We need the axle of a friction joint, used throughout a dummy's arms and neck. It both guides the moving plate and clamps the joint.

Heights are from the base's face. The base has an M10 thread, 14 mm deep at the thinnest. On the face lie:
- a friction disc, up to 2 mm;
- the moving plate, up to 14 mm, with a reamed 12 mm bore;
- a thrust bearing for a 12 mm shaft, up to 18 mm;
- disc springs with 12.2 mm bore, which end at 22.2 mm or, in the shoulders, at 22.7;
- a washer 2 mm thick and an M10 lock nut 11.4 mm high.

The nut must always press on the springs, never on the axle. Clamping force is up to 8.6 kN. The axle must be held from its free end while the nut is turned. Expect 200 a year.

The springs decide the key length. The 12 mm journal has to centre them, yet stop short of the washer, so it ends 21.6 mm above the base, at least 0.5 below the springs' top. Its diameter is 11.95 mm, a running fit in the plate.

Below the journal, a 14 mm end with M10 thread screws into the base until the journal's shoulder seats on the face. Above it, M10 runs to 36.2 mm, just through the lock nut in the taller stack.

Each thread ends at the journal in a 2.5 mm relief, 7.9 mm across. The lower one lets the journal seat fully, and the upper one lets the nut run down to the washer. The reliefs are the weakest sections: 8.6 kN over 49 mm² is 175 MPa. 42CrMo4 carries this with room for knocks on the arm; mild steel would not leave much.

It is turned in two chuckings. A 1.5 mm slot milled across the tip takes a screwdriver, and the surface is blackened.

CAD program (build123d, mm):

```python
"""Pivot stud."""

from collections import namedtuple
from build123d import *

FROM_TOP = (Align.CENTER, Align.CENTER, Align.MAX)
PITCH = {2.5: 0.45, 3: 0.5, 4: 0.7, 5: 0.8, 6: 1, 8: 1.25, 10: 1.5, 12: 1.75}
Pivot = namedtuple("Pivot", "name r journal thread grip shoulder relief tip plate pin pin_l pin_r pin_depth reach wall")
LARGE = Pivot("Pivot", r=23, journal=12, thread=10, grip=14, shoulder=21.6, relief=2.5, tip=36.2, plate=12, pin=8, pin_l=26, pin_r=16, pin_depth=14, reach=60, wall=(16, 30))
STUD_SLOT = 1.5


def pilot(hole):
    """Diameter and depth of the drill that goes ahead of the tap, reamer or boring head."""
    d = {"tap": hole.d - hole.pitch, "ream": round(hole.d - 0.2, 1), "bore": round(hole.d - 0.5, 1), "drill": hole.d}[hole.kind]
    return round(d, 2), hole.depth + (0 if hole.through else {"tap": 2 * hole.pitch, "ream": 0.5, "drill": 0}[hole.kind])


def drill(holes):
    """Cuts a list of holes in the piece that is being built."""
    cutters = []
    for h in holes:
        core, deep = pilot(h)
        mouth = [(h.head / 2, 0), (h.head / 2, h.sink), (h.d / 2, h.sink)] if h.sink else [(h.head / 2, 0), (h.d / 2, (h.head - h.d) / 2)] if h.head else [(h.d / 2, 0)]
        floor = [(0, h.depth)] if h.through else [(core / 2, h.depth), (core / 2, deep), (0, deep + 0.3 * core)]
        points = [(r, 0, z) for r, z in dict.fromkeys([(0, 0), *mouth, (h.d / 2, h.depth), *floor])]
        cutters.append(Plane(h.at, z_dir=h.along).location * Solid.revolve(Face(Wire.make_polygon(points)), 360, Axis.Z))
    if cutters:
        add(cutters, mode=Mode.SUBTRACT)


def turned(profile, holes=(), grooves=()):
    with BuildPart() as part:
        with BuildSketch(Plane.XZ):
            Polygon(*profile, align=None)
            for d, low, high in grooves:
                with Locations((d / 2, low)):
                    Rectangle(d, high - low, align=Align.MIN, mode=Mode.SUBTRACT)
        revolve(axis=Axis.Z)
        drill(holes)
    return part.part


def stud_profile(size):
    r, t, shoulder = size.journal / 2 - 0.025, size.thread / 2, size.shoulder
    return [(0, -size.grip), (t - 1, -size.grip), (t, 1 - size.grip), (t, 0), (r, 0), (r, shoulder - 0.2), (r - 0.2, shoulder), (t, shoulder), (t, size.tip - 0.7), (t - 0.7, size.tip), (0, size.tip)]


def stud_reliefs(size):
    core = size.thread - 1.4 * PITCH[size.thread]
    return [(core, -size.relief, 0), (core, size.shoulder, size.shoulder + size.relief)]


size = LARGE

with BuildPart() as part:
    add(turned(stud_profile(size), grooves=stud_reliefs(size)))
    with Locations((0, 0, size.tip)):
        Box(size.journal, STUD_SLOT, STUD_SLOT, align=FROM_TOP, mode=Mode.SUBTRACT)  # driver slot

result = part.part
```
